A solenoid coil cast in epoxy connects through a standard valve plug, EN 175301-803 form A, which needs three blades 6.3 mm wide and 0.8 mm thick standing 12.5 mm out of the coil's face. That face is 25 mm from the coil's axis, and the bobbin's rim inside is at 13.7 mm. Two blades take the winding's twisted ends, 0.8 mm thick and reaching out to 17.5 mm, at 0.42 A; the third is soldered flat to the steel frame as earth, so 9,000 are used a year.

One shape serves all three places, cut by laser from 0.8 mm C260 brass and tinned, so that it solders easily and makes good contact in the plug.

The blade is 23 mm long. Its outer end stands at 37.5 mm from the axis and its inner end at 14.5 mm, 0.8 mm clear of the bobbin. Of that length 10.5 mm is held in the epoxy, which takes the push and pull of the plug.

The inner end has a fork 0.8 mm wide and 3 mm deep. The twisted wire lies in it up to 17.5 mm and is held while it is soldered. On the earth blade the fork simply lies against the frame.

The outer corners are chamfered 1 mm to find the plug's contacts. The section of 5 mm² is far more than 0.42 A needs; the plug sets it.

The part in CadQuery (millimetres):

```python
"""Coil terminal. x = 0 is its outer end, 37.5 mm from the coil's axis; x runs outwards."""

import cadquery as cq

COIL_FRONT = 25
BLADE_W = 6.3
BLADE_T = 0.8
BLADE_OUT = 12.5
BLADE_ROOT = 14.5
TAIL_W = 0.8
TAIL_LAP = 3

tail_x = BLADE_ROOT - COIL_FRONT - BLADE_OUT

blade = (
    cq.Workplane("XY", origin=(tail_x, 0, 0))
    .box(-tail_x, BLADE_W, BLADE_T, centered=(False, True, False))
    .edges("|Z and >X")
    .chamfer(1)
)

# solder fork
fork = (
    cq.Workplane("XY", origin=(tail_x, 0, 0))
    .rect(2 * TAIL_LAP, TAIL_W)
    .extrude(BLADE_T)
)

result = blade.cut(fork)
```
